- The cap closes the top of a coiled-wire dome on a wind chime and hands the dome's weight to a pin above.
- Datum: top face, on the axis; drops are measured down.
- Pin: 1.4 mm shank up through the middle, with a head 3 mm across and 1 mm thick bearing from inside.
- Coil: 1.8 mm wire, starting at 16 mm radius with its centre 11.9 mm down. It lies on the cap's outside and is soldered there.
- Load: 16 N at the pin.
- The maker can't pay for a set of staged dies.
- Seen from all sides, copper look, porch air.
- 20,000 a year.

The cap has to reach from a small pin to a coil of 16 mm radius, so it is a narrow neck that opens into a cone. The neck is 7.5 mm across and meets the cone 6 mm down, in a corner eased by a 4 mm blend. The cone ends at 34 mm across, 13.5 mm down, which puts its surface just under the coil's first wire.

Drawing so narrow a neck from a blank of nearly 40 mm would take several dies. Spinning takes one mandrel. The shape never narrows toward the mouth, so it comes off freely, and the rim is trimmed afterwards.

The sheet is 0.5 mm DC01, a soft steel that spins and solders well. The pin's hole is 1.5 mm. The 2 mm top corner leaves an inner flat of 3.5 mm for the 3 mm head. Shear round the head is only 3.4 MPa (16 N over π × 3 × 0.5 mm²). Copper plating and lacquer finish it.

CAD program (CadQuery, mm):

```python
"""Cap."""

import math

import cadquery as cq

CAP_R, CAP_HIGH, NECK_R, NECK_HIGH, CAP_BEND, NECK_BLEND = 17, 13.5, 3.75, 6, 2, 4
CAP_SHEET, CAP_HOLE = 0.5, 1.5

sheet = CAP_SHEET
hole = CAP_HOLE

# slope of the skirt below the horizontal
slope = math.atan2(CAP_HIGH - NECK_HIGH, CAP_R - NECK_R)
drop = sheet / math.cos(slope)  # sheet thickness measured along Z on the skirt

# sharp corner between neck and skirt on the inner side of the sheet
inner_r = NECK_R - sheet
inner_z = -NECK_HIGH + sheet * math.tan(slope) - drop

# distance from the sharp corners to the ends of the neck blends
half_turn = (math.pi / 2 - slope) / 2
outer_t = NECK_BLEND * math.tan(half_turn)
inner_t = (NECK_BLEND + sheet) * math.tan(half_turn)

result = (
    cq.Workplane("XZ")
    # outer side, from the hole to the rim
    .moveTo(hole / 2, 0)
    .lineTo(NECK_R - CAP_BEND, 0)
    .tangentArcPoint((NECK_R, -CAP_BEND), relative=False)
    .lineTo(NECK_R, -NECK_HIGH + outer_t)
    .tangentArcPoint(
        (NECK_R + outer_t * math.cos(slope), -NECK_HIGH - outer_t * math.sin(slope)),
        relative=False,
    )
    .lineTo(CAP_R, -CAP_HIGH)
    # inner side, from the rim back to the hole
    .lineTo(CAP_R, -CAP_HIGH - drop)
    .lineTo(inner_r + inner_t * math.cos(slope), inner_z - inner_t * math.sin(slope))
    .tangentArcPoint((inner_r, inner_z + inner_t), relative=False)
    .lineTo(inner_r, -CAP_BEND)
    .tangentArcPoint((NECK_R - CAP_BEND, -sheet), relative=False)
    .lineTo(hole / 2, -sheet)
    .close()
    .revolve(360, (0, 0, 0), (0, 1, 0))
)
```
